Lower right body panel of an outdoor robot, with both wheel wells. Datum: front axle's middle on the ground; x rearward, y outward, z up.

- Wheels, 254 mm: front 80 wide at x 0, y 230; rear 60 wide at x 490, y 215. Keep 20 mm clear. The front hub reaches in to y 164.
- Axles at z 127: front fixed, 20 mm; rear 22.5 mm, swinging 5 degrees about the centreline. The rear beam ends at y 144.
- Floor tray's wall at y 126: M4 at (x, z) 108, 220 and 394, 126, over spacers.
- Frame straps at y 205: M5 at 94, 412 and 545, 412.
- Two brackets outside, M4 studs at 191, 283; 208, 277; 291, 248; 308, 243.
- Neighbours start at x -70.5 and 562.5; another fills the corner before x 76 above z 306. A cover slides past at y 211.5.
- Spray, stones. 200 a year.

At 200 a year a panel 632 mm long does not repay an injection mould. I form it from ABS over one tool, 3 mm thick, and rout its edges.

The main face lies at y 208, inside the sliding cover. The wells go in to y 135, which leaves 6 mm to the tray for the spacers. Their walls slope by more than 20 degrees, so the sheet draws in and releases, and the tyres still have over 20 mm. Behind the front hub and over the rear beam's end the well floors bulge out to y 156, about 8 mm clear of each.

Notches for the axles open downward: 26 mm wide in front, 36 behind. The rear one reaches z 162, because the swinging axle rises to about 152. Holes for the frame's screws are 1 mm over size, to take up forming scatter. The skirt has one shallow dent.

The model, in CadQuery:

```python
"""Right side, drawn as the left one at -y and then mirrored.

Its neighbours are the chin in front, the tail behind and the nose in the upper front corner; the flank is the cover that slides past outside.
"""

import math
import cadquery as cq


def tan(angle):
    return math.tan(math.radians(angle))


WHEELBASE = 490
WALL = 3
SEAM = 0.5
BODY_Y, WELL_Y = 208, 135  # half widths over the skirts and in the wheel wells
BODY_X = (-70, 562)  # seams to chin and tail
SKIRT_Z, BODY_TOP = 113, 440
WAIST_Z, WELL_TOP = 306, 276  # the wells' ceiling at their mouth and floor
FRONT_WELL = (164, 126, 105, 70)  # x at mouth and floor, arch radius at mouth and floor
REAR_WELL = (340, 374, 112, 80)
BULGE_Y = 156
FRONT_BULGE = [(-52, 60), (-46, 240), (74, 240), (92, 60)]
REAR_BULGE = [(408, 60), (422, 238), (538, 238), (544, 60)]
SKIRT_DENT = (251, 158, 154, 40, 5)  # x, z, length, height, depth
AXLE_NOTCH, ROCKER_NOTCH = (26, 141), (36, 162)  # width, top
SHELL_SCREWS = {"nose": [(56, 412), (56, 352)], "side": [(94, 412), (545, 412)], "tail": [(571, 412)]}  # x, z; under the flanks
WELL_SCREWS = [(108, 220), (394, 126)]
NOSE_END = 76
FLANK_Y = 220
FLANK_DRAFT = 4
FLANK_OUTLINE = [(77, 530, 0), (1, 337, 38), (331, 223, 14), (377, 324, 85), (526, 324, 10), (614, 414, 8), (614, 530, 0)]  # x, z, corner radius
FLANK_FIXINGS = (196, 296)
FLANK_STUDS = [(-9, 12), (9, 12)]
FLANK_PLAY = 0.15


def side_plane(y):
    """Sketch in x and z, at that y; its normal points to -y."""
    return cq.Workplane("XZ", origin=(0, y, 0))


def outline(corners, plane, inset=0):
    """A convex polygon of (u, v) or (u, v, corner radius), the first corner sharp; inset, one size or one a side, moves the sides inward."""
    points, count = [cq.Vector(*c[:2]) for c in corners], len(corners)
    insets = inset if isinstance(inset, list) else [inset] * count
    sketch = plane
    for k, corner in enumerate(corners):
        a, b = (points[k] - points[k - 1]).normalized(), (points[(k + 1) % count] - points[k]).normalized()
        turn = a.cross(b).Length
        point = points[k] + (b * insets[k - 1] - a * insets[k]) * (1 / turn)
        radius = corner[2] - min(insets[k - 1], insets[k], key=abs) if corner[2:] and corner[2] else 0
        reach = radius * turn / (1 + a.dot(b))  # from the corner to the ends of its arc
        start, end = point - a * reach, point + b * reach
        sketch = sketch.lineTo(start.x, start.y) if k else sketch.moveTo(start.x, start.y)
        if radius > 0:
            sketch = sketch.tangentArcPoint((end.x, end.y), relative=False)
    return sketch.close()


def block(xs, ys, zs):
    return cq.Workplane(origin=(xs[0], ys[0], zs[0])).box(xs[1] - xs[0], ys[1] - ys[0], zs[1] - zs[0], centered=False)


def edges_at(body, y):
    """The edges that lie wholly at that y, without those at the ends of the body."""
    def wanted(edge):
        middle = edge.positionAt(0.5)
        return (all(abs(p.y - y) < 1e-3 for p in edge.positions([0, 0.3, 0.5, 1]))
                and BODY_X[0] - 30 < middle.x < BODY_X[1] + 30
                and SKIRT_Z - 15 < middle.z < BODY_TOP)

    return body.edges().filter(wanted)


def side_body(inset=0):
    """The left side of the lower body, with its two wheel wells."""
    mouth, floor, low = BODY_Y - inset, WELL_Y - inset, SKIRT_Z - 15
    deep = BODY_Y - WELL_Y
    body = block((BODY_X[0] - 40, BODY_X[1] + 40), (-mouth, 15 - WELL_Y), (low - 20, BODY_TOP + 15))

    for (x0, x1, r0, r1), far in ((FRONT_WELL, BODY_X[0] - 60), (REAR_WELL, BODY_X[1] + 60)):
        sections = []
        for y in (mouth + 1, floor):
            f = (BODY_Y - y) / deep
            x, z = x0 + f * (x1 - x0), WAIST_Z + f * (WELL_TOP - WAIST_Z)
            grown = [-inset * math.hypot(1, (x1 - x0) / deep), -inset * math.hypot(1, (WAIST_Z - WELL_TOP) / deep), 0, 0]
            sections.append(outline([(x, 0), (x, z, r0 + f * (r1 - r0)), (far, z), (far, 0)], side_plane(-y), grown).val())
        body = body.cut(cq.Solid.makeLoft(sections, True))
    body = edges_at(body, -mouth).fillet(8 - inset)
    body = edges_at(body, -floor).fillet(10 + inset)

    for corners, radius in ((FRONT_BULGE, 16), (REAR_BULGE, 52)):
        shape = [(x, z, radius * (z > low)) for x, z in corners]
        sections = [outline(shape, side_plane(-y), 1.04 * inset - (BULGE_Y - y) * tan(16)).val() for y in (floor - 1, BULGE_Y - inset)]
        body = body.union(cq.Solid.makeLoft(sections, True))
    body = edges_at(body, inset - BULGE_Y).fillet(8 - inset)

    x, z, length, height, depth = SKIRT_DENT
    sections = []
    for d in (-1, depth + inset):
        spread = 2 * (math.sqrt(2) * inset - d)
        sections.append(side_plane(d - BODY_Y).center(x, z).slot2D(length + spread, height + spread).val())
    body = body.cut(cq.Solid.makeLoft(sections, True))
    body = edges_at(body, depth + inset - BODY_Y).fillet(4 + inset)
    dent_rim = body.faces("<Y").val().innerWires()[0].Edges()
    body = body.newObject(dent_rim).fillet(7 - inset)

    return body.intersect(block((BODY_X[0] - 15, BODY_X[1] + 15), (-BODY_Y - 1, 0), (low, BODY_TOP + 20)))


def side_cuts():
    """What is routed out of a body side: the corner that the nose takes, and the notches for the axles."""
    far = BODY_X[0] - 12
    cuts = [[(far, WAIST_Z - 3), (NOSE_END + SEAM, WAIST_Z - 3, 3.5), (NOSE_END + SEAM, BODY_TOP + 12), (far, BODY_TOP + 12)]]
    for x, (width, top) in ((0, AXLE_NOTCH), (WHEELBASE, ROCKER_NOTCH)):
        cuts.append([(x - width / 2, SKIRT_Z - 12), (x + width / 2, SKIRT_Z - 12), (x + width / 2, top, 12), (x - width / 2, top, 12)])
    return cuts


def make_left_side():
    # the wall of the body, trimmed to a box
    side = (
        side_body()
        .cut(side_body(WALL))
        .intersect(block(BODY_X, (-BODY_Y - 1, WALL + 1 - WELL_Y), (SKIRT_Z, BODY_TOP)))
    )
    for corners in side_cuts():
        side = side.cut(outline(corners, side_plane(0)).extrude(BODY_Y + 1))

    # screw holes
    side = side.cut(side_plane(-BODY_Y).pushPoints(SHELL_SCREWS["side"]).circle(6 / 2).extrude(WALL + 1, both=True))
    side = side.cut(side_plane(-WELL_Y).pushPoints(WELL_SCREWS).circle(5 / 2).extrude(WALL + 1, both=True))

    # flank fixings, where the flank's lower rim points at the body: x runs along that rim, y up behind the flank
    a, b = [cq.Vector(x, -BODY_Y, z) for x, z, _ in FLANK_OUTLINE[1:3]]
    for x in FLANK_FIXINGS:
        plane = cq.Plane(origin=a + (b - a) * ((x - a.x) / (b.x - a.x)), xDir=b - a, normal=(0, -1, 0))
        studs = (
            cq.Workplane(plane)
            .center(0, (BODY_Y - FLANK_Y) * tan(FLANK_DRAFT) - FLANK_PLAY)
            .pushPoints(FLANK_STUDS)
            .circle(5 / 2)
            .extrude(WALL + 1, both=True)
        )
        side = side.cut(studs)
    return side


left = make_left_side()

result = left.mirror("XZ")
```
